- Four of these carry the circuit board of a small drone and keep motor vibration, up to 500 turns a second, away from its gyro.
- Heights run from the lower clamping face, on the post's axis.
- Post: 2.8 mm across, passing right through.
- Board: 1 mm thick, with a 3.8 mm hole; its underside lies 1.1 mm up.
- Lower clamp: a flat round boss, 4.4 mm across, at 0.
- Upper clamp: two ribs beside the post at 3.2 mm, each 0.8 mm wide and reaching 2.3 mm from the axis.
- The board must touch neither post nor clamps, and must not rattle.
- Load: about 1.6 N each in a 100 g crash, from any side.
- It is pulled into the board by hand, before the board goes on its posts.
- 240,000 a year.

Soft rubber has to fill every gap between board, post and clamps, so the shape is a spool in silicone of 50 Shore A, pressed round a core pin in a mould that parts along the axis.

The neck is 3.8 mm across and 1 mm high, to match the hole and the board. The bore is 2.6 mm, so the 2.8 mm post stretches it slightly and leaves no play. Rubber then fills the 0.5 mm between post and board.

Each lip is 5 mm across and laps the board by 0.6 mm all round, yet can still be folded through the hole. The lips are 1.25 mm thick where the clamps leave 1.1 mm. Squeezed by an eighth, they stay in contact when the board moves. The outer rims are rounded by 0.4 mm.

The hardness keeps the board's resonance above the rotors' speed, which reaches 500 turns a second. In silicone of 30 Shore A, with a shear modulus of about 0.4 MPa, the 0.5 mm ring round the post would hold the board sideways with some 20 N/mm. With the 1.6 g that each grommet carries, the board would resonate near 560 Hz, and near full speed it would shake some four times as much as its posts. A still softer rubber would only bring the resonance down among the speeds that the rotors fly at. Silicone of 50 Shore A is about twice as stiff, with some 40 N/mm, and lifts the resonance to some 790 Hz, so that the board shakes sideways at most 1.7 times as much as its posts at the rotors' speed.

The grommet still misses its main need: it does not keep vibration at the rotors' speed from the gyro. A mount isolates only above 1.4 times its resonance, here about 1100 Hz, so only the higher buzz is kept out. As the rest reaches the gyro, the flight software must filter the gyro's signal with a notch that follows each rotor's speed.

The model, in OpenSCAD:

```openscad
// Grommet, in silicone of 50 Shore A; a softer one would bring the board's resonance down toward the rotors' speed.

$fn = 96;

board_t = 1;
board_hole = 3.8;
grommet_d = 5;
grommet_bore = 2.6;
grommet_lip = 1.1;
grommet_squeeze = 0.15;  // the clamps squeeze each lip by an eighth
lip_fillet = 0.4;

eps = 0.01;

low = -grommet_squeeze;
high = board_t + 2 * grommet_lip + grommet_squeeze;

bore = grommet_bore / 2;
neck = board_hole / 2;
lip = grommet_d / 2;

// The half section, with the outer corner of each lip's free face rounded.
module section() {
    difference() {
        hull() {
            translate([bore, low])
                square([lip - lip_fillet - bore, high - low]);
            for (y = [low + lip_fillet, high - lip_fillet])
                translate([lip - lip_fillet, y])
                    circle(lip_fillet);
        }
        translate([neck, grommet_lip])
            square([lip - neck + eps, board_t]);
    }
}

rotate_extrude()
    section();
```
